This is the front half of a delivery robot's round base cover; a dealer takes it off forward to reach the battery. Datum: upright axis and floor, x forward.
- Rear half: radius 250 mm up to 267 mm high, then narrowing to 243 mm at 317 mm. The halves meet at x 0 in a 0.3 mm seam and must stay flush. The rear half's ribs reach 8 mm across it at heights 99, 169, 239 and 294 mm.
- Deck: radius 236 mm, top 314 mm up, M4 threads at x 196, y ±110 and x 36, y ±222. Forward of x 56 its rim is cut back to y ±212.5, to clear the end tabs where they thicken.
- Frame ears: front face at x 230, 8 mm holes at y ±60, 122 mm up.
- A laser scanner looks out above 320 mm; a key reaches the deck's screws there.
- Safety ribbon, 16 × 3.5 mm, centred 75 mm up, 2 mm proud; its plug passes inward at y 0.
- Bumps from trolleys; UL 94 V-0.
- 2,000 a year.

Removal forward decides the shape. Every peg, tab and rib runs along x, so the shell slides off that way and the mould opens that way too.

It is V-0 ABS, 3 mm thick, and starts 58 mm above the floor. At the top it turns inward to a lip at radius 231 mm, which stays below the scanner's view. Four tabs lie on the deck there, so no screw shows in the skin.

Below, two hollow 7 mm pegs enter the frame's ears and need no tool. A rib across each peg bears on its ear and passes a bump to the frame.

Four thin ribs at each seam reach 8 mm behind the other half, 4 mm below its own ribs, and hold the edges flush. A groove 1.5 mm deep seats the ribbon, with a slot for its plug. The tabs' holes are drilled afterwards, because they lie across the mould's opening.

The model, in CadQuery:

```python
"""Front base shell. One smooth skin, built where it stands: +x is forward, and z = 0 is the floor. With its four screws in the slot out, it slides off and bares the battery."""

import math
import cadquery as cq

WALL = 3  # moulded shells
DRAFT = 0.7  # usual draft, degrees
COVE = WALL / 2  # radius in the inside corners of mouldings
BASE_R, BASE_Z, CREASE_Z = 250, 58, 267
BASE_TOP, BASE_TOP_R = 367, 236
BASE_SEAM = 0.15  # the drum's halves end this far from its middle, and meet in a hairline
STRIPE_Z, STRIPE_H, STRIPE_DEPTH = 75, 16, 1.5
SLOT_Z0 = 317
LIP_R = 231
SHELL_TABS = [(196, 110), (36, 222)]
TAB_EDGE = 8
SEAM_RIB_ZS = (95, 165, 235, 290)
SEAM_RIB_LAP = 8
SHELL_SCREW_X = 230
SHELL_SCREW_Y = 60
PEG_Z = 122
PEG_D = 7
PEG_L = 8
PEG_WALL = 1.5
PLATE_T = 4
DECK_Z = 310
DECK_TOP = DECK_Z + PLATE_T
BOTH = (-1, 1)


def tan(angle):
    return math.tan(math.radians(angle))


def both_sides(points):
    return [(x, s * y) for x, y in points for s in BOTH]


def taper(x, y0, y1, z0, z1, length, draft=DRAFT):
    """A bar along +x that narrows away from its start; a negative draft widens it."""
    width, height, by = abs(y1 - y0), abs(z1 - z0), -length * tan(draft)
    return (
        cq.Workplane("YZ", origin=(x, (y0 + y1) / 2, (z0 + z1) / 2))
        .rect(width, height)
        .workplane(offset=length)
        .rect(width + 2 * by, height + 2 * by)
        .loft(ruled=True)
    )


def cone(at, d, length, draft):
    """A round bar along +x that widens with its draft."""
    return cq.Workplane(obj=cq.Solid.makeCone(d / 2, d / 2 + length * tan(draft), length, cq.Vector(*at), cq.Vector(1, 0, 0)))


def turned(points):
    """A profile (radius, z) revolved about z."""
    return cq.Workplane("XZ").polyline(points).close().revolve(360, (0, 0, 0), (0, 1, 0))


CLEAR = {3: 3.4, 4: 4.5, 5: 5.5, 6: 6.6}


def base_radius(z):
    return BASE_R - max(z - CREASE_Z, 0) * (BASE_R - BASE_TOP_R) / (BASE_TOP - CREASE_Z)


def base_line(inset, bottom, top):
    """The base's wall from bottom to top, with the step that seats the stripe."""
    r, z0, z1 = BASE_R - inset, STRIPE_Z - STRIPE_H / 2 - inset / 2, STRIPE_Z + STRIPE_H / 2 + inset / 2
    ease = 0.3 + inset / 2
    return [(r, bottom), (r, z0 - ease), (r - STRIPE_DEPTH, z0), (r - STRIPE_DEPTH, z1), (r, z1 + ease), (r, CREASE_Z),
            (base_radius(top) - inset, top)]


# the skin, with coves in the stripe's seat
lip = [(LIP_R, SLOT_Z0 + 3), (LIP_R, SLOT_Z0)]
haunch = (base_radius(SLOT_Z0 - WALL) - WALL - COVE, SLOT_Z0 - WALL + 0.1)
skin = [*base_line(0, BASE_Z, SLOT_Z0 - 1), *lip, haunch, *base_line(WALL, BASE_Z, SLOT_Z0 - 3.5 - COVE)[::-1]]
seat_r = BASE_R - STRIPE_DEPTH
profile = (
    cq.Sketch()
    .polygon([*skin, skin[0]])
    .vertices(cq.selectors.BoxSelector((seat_r - 0.5, STRIPE_Z - STRIPE_H, -1), (seat_r + 0.5, STRIPE_Z + STRIPE_H, 1)))
    .fillet(STRIPE_DEPTH / 2)
    .reset()
)
shell = (
    cq.Workplane("XZ")
    .placeSketch(profile)
    .revolve(180, (0, 0, 0), (0, 1, 0))
    .rotate((0, 0, 0), (0, 0, 1), -90)
    .cut(cq.Workplane("XY").box(2 * BASE_SEAM, 3 * BASE_R, 3 * BASE_TOP))
)

# what joins the skin from inside ends in the middle of its wall
body = turned([(0, 0), *base_line(WALL / 2, 0, BASE_TOP + 50), (0, BASE_TOP + 50)])

# Two hollow pegs enter the frame's ears, and a rib on each bears on its ear and takes a bump.
for s in BOTH:
    y = s * SHELL_SCREW_Y
    tip = (SHELL_SCREW_X - PEG_L, y, PEG_Z)
    peg = (
        cone(tip, PEG_D, 30, DRAFT)
        .edges("<X")
        .chamfer(0.8)
        .union(taper(SHELL_SCREW_X, y - PEG_D, y + PEG_D, PEG_Z - PEG_WALL / 2, PEG_Z + PEG_WALL / 2, 20, -DRAFT))
        .cut(cone(tip, PEG_D - 2 * PEG_WALL, 30, -0.55))
        .intersect(body)
    )
    shell = shell.union(peg)

# edge socket's way
growth = 10 * tan(DRAFT)
socket = cq.Sketch().rect(10, 8).vertices().fillet(1).reset()
socket_end = cq.Sketch().rect(10 + 2 * growth, 8 + 2 * growth).vertices().fillet(1 + growth).reset()
shell = shell.cut(
    cq.Workplane("YZ", origin=(BASE_R - 8, 0, STRIPE_Z))
    .placeSketch(socket, socket_end.moved(cq.Location(cq.Vector(0, 0, 10))))
    .loft(ruled=True)
)

# Tabs that reach in from the wall, each for one screw; one at the end of the half ring is a web along it.
middle = base_radius(DECK_TOP) - WALL / 2
tab_room = turned([(0, DECK_Z), (middle, DECK_Z), (middle, SLOT_Z0 - 2), (LIP_R, SLOT_Z0 + 2), (0, SLOT_Z0 + 2)])
for x, y in SHELL_TABS:
    outer, length = (BASE_R, 90) if y > x else (y + TAB_EDGE, 34)
    for s in BOTH:
        tab = taper(x - TAB_EDGE, s * (y - TAB_EDGE), s * outer, DECK_TOP + 0.3, DECK_TOP + 3, length, -0.55)
        shell = shell.union(tab.intersect(tab_room))

# Ribs that reach across the side seams, behind the other shell's wall: neither edge can move in or out without the other.
for z in SEAM_RIB_ZS:
    r = base_radius(z + 1) - WALL - 0.2
    lead_in = [(-SEAM_RIB_LAP - 1, r - 2), (-SEAM_RIB_LAP / 2, r), (BASE_SEAM, r), (BASE_SEAM, r + 9), (-SEAM_RIB_LAP - 1, r + 9)]
    for s in BOTH:
        rib = (
            taper(-SEAM_RIB_LAP, s * (r - 5), s * (r + 3), z - 0.7, z + 0.7, 70, -0.55)
            .cut(cq.Workplane("XY", origin=(0, 0, z - 3)).polyline([(x, s * y) for x, y in lead_in]).close().extrude(6))
            .intersect(body)
        )
        shell = shell.union(rib)

# screw holes in the tabs
shell = shell.cut(
    cq.Workplane("XY", origin=(0, 0, DECK_TOP)).pushPoints(both_sides(SHELL_TABS)).circle(CLEAR[4] / 2).extrude(5)
)

result = shell
```
